Closes the right side of an orchard tractor's hood, under its deck. Sizes are from the centreline (x), the rear axle (y, forward) and the ground (z).

- Deck: 3 mm steel, underside at z 1,497. Its edge runs through x 575 at y -700, x 628 at y 100 and x 520 at y 1,785.
- The side leans outward by 1 in 10 going down.
- A rear panel's front face is at y -697; another cover starts at y 1,792.
- Rear tyre: 1,350 in diameter, x 310 to 710. Keep 40 clear for mud.
- From y 608 forward, a pod's ledge lies under the side: z 1,323 there, falling to 1,236 at y 1,785. Leave a gap of about 3.
- It carries a light bar (M4 screws 274 apart, cable in the middle) at y 1,150, z 1,452, and a 22 mm stop switch at y -480, z 1,452.
- Warm air must get out near y 290.
- Branches brush it. Ten a year.

The deck's edge has one kink, at y 100, so one sheet with one fold of about 7.5° follows it. I use 3 mm S235, laser cut, folded and welded under the deck's edge; the deck stiffens its upper edge against branches.

The lower edge does three things. Over the tyre it stays at z 1,400, 50 mm above the tread. From the fold it drops to about 1,326 at y 608, where the tyre has curved away. Then it follows the pod's ledge, 3 mm above it, down to about 1,239.

All openings come from the same laser cut: seven rows of three slots, each 90 x 7 mm, for the warm air, two 4.5 mm holes and a 10 mm cable hole for the light, and 22.3 mm for the switch. It ends at y 1,785, which leaves a 7 mm seam to the next cover. The hood is powder-coated after welding.

Branches brush the bars between the rows, which are 5 x 3 mm. With one slot of 300 mm in each row, a branch that presses on the middle of a bar would bend it for good at about 47 N (8 x 235 MPa x 7.5 mm³ / 300 mm). So two bridges 15 mm wide divide each row into slots of 90 mm, and a bar takes about 157 N. The bridges cost a tenth of the opening, and leave 132 cm² for the air.

The model, in FreeCAD:

```python
"""Right hood side."""

import math

import FreeCAD as App
import Part
from FreeCAD import Vector

SIDES = (-1, 1)  # left, right
CLEAR = {3: 3.4, 4: 4.5, 5: 5.5, 6: 6.6, 8: 9, 10: 11, 12: 13.5, 16: 17.5, 20: 22}  # ISO 273, medium
KNEE_Z = 815
SHEET = 3
POD_X = 700
FLANK = [(608, 1300), (705, 875), (705, 395), (1805, 395), (1805, KNEE_Z), (1980, 1180)]
LEDGE_RISE = 0.25
TAIL_STOP_AT = (-480, 1452)
HOOD_Z = 1500
HOOD_UNDER = HOOD_Z - SHEET
HOOD_REAR = -700
HOOD_KINK = 100
SEAM_Y = 1785
TAIL_X, HOOD_X, SEAM_X, TUMBLEHOME, SKIRT_Z = 575, 628, 520, 0.1, 1400
LIGHT_AT, LIGHT_L = (1150, 1452), 290
VENT_AT = (290, 1438)
VENT_L, VENT_BRIDGE = 300, 15  # two bridges divide each row of the vent, lest branches bend its bars


def pod_top(y, x=POD_X):
    (y0, z0), (y1, z1) = FLANK[0], FLANK[-1]
    return z0 + (z1 - z0) * (y - y0) / (y1 - y0) + LEDGE_RISE * (POD_X - x)


def hood_point(y, z):
    end_x, end_y = (SEAM_X, SEAM_Y) if y > HOOD_KINK else (TAIL_X, HOOD_REAR)
    return Vector(HOOD_X - (y - HOOD_KINK) * (HOOD_X - end_x) / (end_y - HOOD_KINK) + (HOOD_UNDER - z) * TUMBLEHOME, y, z)


def drill(at, way, d, depth, above=1):
    return Part.makeCylinder(d / 2, depth + above, at - way * depth, way)


def folded(thick, *panels):
    """A folded sheet. Each panel lists its corners anticlockwise from outside, and bends off the first earlier panel along whose edge it lies."""
    radius = 1.5 * thick
    normals = [sum((a.cross(b) for a, b in zip(p, p[1:] + p[:1])), Vector()).normalize() for p in panels]
    edges = [[(a, (b - a).normalize()) for a, b in zip(p, p[1:] + p[:1])] for p in panels]
    setbacks, bends = [[0] * len(p) for p in panels], []
    for j in range(1, len(panels)):
        i, m, n = next((i, m, n) for i in range(j) for m, (a, u) in enumerate(edges[i]) for n, (b, v) in enumerate(edges[j]) if u.dot(v) < -0.999999 and (b - a).cross(u).Length < 1e-4)
        angle, convex = normals[i].getAngle(normals[j]), normals[i].cross(normals[j]).dot(edges[i][m][1]) > 0
        setbacks[i][m] = setbacks[j][n] = (radius + thick * convex) * math.tan(angle / 2)
        bends.append((i, m, j, n, angle, convex))
    flats, solids = [], []
    for lines, normal, back in zip(edges, normals, setbacks):
        lines = [(a + normal.cross(u) * s, u) for (a, u), s in zip(lines, back)]
        flat = [a + u * ((b - a).cross(v).dot(normal) / u.cross(v).dot(normal)) for (a, u), (b, v) in zip(lines[-1:] + lines, lines)]
        flats.append(flat)
        solids.append(Part.Face(Part.makePolygon(flat + flat[:1])).extrude(normal * -thick))
    for i, m, j, n, angle, convex in bends:
        start, way = flats[i][m], edges[i][m][1]
        runs = sorted((p - start).dot(way) for p in (start, flats[i][(m + 1) % len(flats[i])], flats[j][n], flats[j][(n + 1) % len(flats[j])]))
        a, b, down = start + way * runs[1], start + way * runs[2], normals[i] * -thick
        centre = start + normals[i] * (-radius - thick if convex else radius)
        profile = Part.Face(Part.makePolygon([a, b, b + down, a + down, a]))
        solids.append(profile.revolve(centre, way if convex else way * -1, math.degrees(angle)))
    return solids[0].multiFuse(solids[1:]).removeSplitter()


def skirt_z(y):
    """The hood's lower edge, 3 above the pod's ledge."""
    z = pod_top(y)
    return pod_top(y, hood_point(y, z + 40).x - SHEET) + 3


rear, step = HOOD_REAR + SHEET, FLANK[0][0]
side = folded(
    SHEET,
    [hood_point(*p) for p in ((HOOD_KINK, SKIRT_Z), (step, skirt_z(step)), (SEAM_Y, skirt_z(SEAM_Y)), (SEAM_Y, HOOD_UNDER), (HOOD_KINK, HOOD_UNDER))],
    [hood_point(*p) for p in ((rear, SKIRT_Z), (HOOD_KINK, SKIRT_Z), (HOOD_KINK, HOOD_UNDER), (rear, HOOD_UNDER))],
)

run = (hood_point(SEAM_Y, SKIRT_Z) - hood_point(HOOD_KINK, SKIRT_Z)).normalize()
out = run.cross(Vector(-TUMBLEHOME, 0, 1)).normalize()
light = hood_point(*LIGHT_AT)
cuts = [drill(light + run * (i * (LIGHT_L - 16) / 2) + out * 4, out, CLEAR[4], 10) for i in SIDES]
cuts.append(drill(light, out, 10, 10))

tail_out = Vector(1, (TAIL_X - HOOD_X) / (HOOD_KINK - HOOD_REAR), TUMBLEHOME).normalize()
cuts.append(drill(hood_point(*TAIL_STOP_AT), tail_out, 22.3, SHEET + 1))

vent = App.Placement(hood_point(*VENT_AT), App.Rotation(run, out.cross(run), out, "ZXY"))
slot = (VENT_L - 2 * VENT_BRIDGE) / 3
for j in (-1, 0, 1):
    for k in range(-3, 4):
        box = Part.makeBox(slot, 7, 20, Vector(j * (slot + VENT_BRIDGE) - slot / 2, 12 * k - 3.5, -10))
        cuts.append(box.transformed(vent.toMatrix()))

result = side.cut(cuts)
Part.show(result)
```
